Design the block that carries the fixed contact tips of one pole, 4000 A continuous; 900 a year.

Datum: pole's middle, main tips' centre height, front face of the copper bar behind (mm).

- Bar: 190 wide, ending 42 down, with M10 threads at ±14 and ±70, 27 down. They are 16 deep, with plastic behind that the screws must not touch. The screws have 23 mm washers and 8.9 high heads, and go in from the front.
- Main tips: three, 30 wide, 24 high, 3 thick, brazed on at 0 and ±76. Their faces stand 25 ahead of the bar.
- Arcing strips: 22 wide, at ±38, each held by one M6 screw, 22 down.
- Arc chute: rests on top, 18 up, with M5 screws from above at ±88, 11 ahead of the bar.

Moving fingers press on the tips with about 1.4 kN in all and must meet nothing else.

Tip faces at 25 mm, less 3 mm of tip, make this a 22 mm thick block. It covers the bar's full 190 mm width, from 42 mm below the tips' centre to the chute's seat 18 mm above.

Copper is needed for the current, and flat bar needs only sawing, drilling, counterboring and tapping. The rear face passes 4000 A through about 11,000 mm², or 0.36 A/mm².

The four M10 heads sink into 25 mm counterbores, 10 mm deep, so they lie 1.1 mm below the surface, out of the fingers' way. The 12 mm of copper left under them is the clamped thickness. A screw with 27.5 mm below its washer then enters the bar by 15.5 mm and stops short of the plastic.

The counterbores end 2.5 mm below the main tips. The M6 threads for the strips run right through, and the chute's M5 threads go 16 mm down from the top.

The part in OpenSCAD (millimetres):

```openscad
// Fixed block.

$fn = 96;

BLOCK_SCREWS = [-70, -14, 14, 70];
BLOCK_SCREW_Z = -27;
BUS_W = 190;
ARCING_SLOTS = [-38, 38];
BLOCK_T = 22;
BLOCK_Z = [-42, 18];
BLOCK_SEAT = [25, 12];  // diameter, thickness left under the screw head
STRIP_SCREW_Z = -22;
CHUTE_EAR = [88, -10];
eps = 0.01;

// A hole along Y, from start to end, at (x, z).
module hole_y(start, end, d, x, z) {
    translate([x, end, z])
        rotate([90, 0, 0])
            cylinder(h = end - start, d = d);
}

difference() {
    translate([-BUS_W / 2, -BLOCK_T, BLOCK_Z[0]])
        cube([BUS_W, BLOCK_T, BLOCK_Z[1] - BLOCK_Z[0]]);

    for (x = BLOCK_SCREWS) {
        hole_y(-BLOCK_T - eps, eps, 11, x, BLOCK_SCREW_Z);
        hole_y(-BLOCK_T - eps, -BLOCK_SEAT[1], BLOCK_SEAT[0], x, BLOCK_SCREW_Z);
    }

    for (x = ARCING_SLOTS)
        hole_y(-BLOCK_T - eps, eps, 6, x, STRIP_SCREW_Z);

    for (side = [-1, 1])
        translate([side * CHUTE_EAR[0], CHUTE_EAR[1] - 1, 2])
            cylinder(h = BLOCK_Z[1] - 2 + eps, d = 5);
}
```
